- Keeps the lenses in a microscope eyepiece; must come out again for cleaning.
- Datum: the eyepiece's mouth, z = 0, eye side up.
- Thread in the mouth: 29 x 0.75 mm, 3 mm deep.
- Eye lens: 26.9 mm across, with its flat rim at z = -3. Inside 24.5 mm the glass domes up to z = 0 at the centre.
- A rubber rim lies across the mouth, so nothing may stand out above it.
- It should press evenly and not shade the lens.
- Close to the eye: no bright edges.
- 6,000 a year.

Only the flat rim of the lens may be pressed, between 24.5 and 26.9 mm. A bore of 25.4 mm, its edge chamfered by 0.3 mm, bears on a band 0.45 mm wide and stays 0.45 mm clear of the dome, so the whole curved aperture remains open.

The ring is 3 mm high, which fills the thread with four turns and ends flush under the rubber. It is turned from 6061 with the thread cut in the same chucking as the pressing face, so the face runs true to the thread. Black anodising removes the bright edge.

For removal, a slot 1.5 mm wide and 0.8 mm deep crosses the top face. The dome rises above the slot's floor in the middle, so the driver's blade needs a notch there. Small chamfers on the outer edges help the fine thread start.

CAD program (FreeCAD, mm):

```python
"""Lens retainer. The eyepiece's mouth, z = 0 in the brief, is at z = 23 here; eye side up."""

import FreeCAD as App
import Part
from FreeCAD import Vector

od, bore = 29, 25.4
z0, z1 = 20, 23
edge = 0.3

ring = Part.makeCylinder(od / 2, z1 - z0, Vector(0, 0, z0)).cut(
    Part.makeCylinder(bore / 2, z1 - z0, Vector(0, 0, z0))
)
rims = [e for e in ring.Edges if isinstance(e.Curve, Part.Circle)]
ring = ring.makeChamfer(edge, rims)

driver_slot = Part.makeBox(40, 1.5, 1.6, Vector(-20, -0.75, z1 - 0.8))

result = ring.cut(driver_slot)
Part.show(result)
```
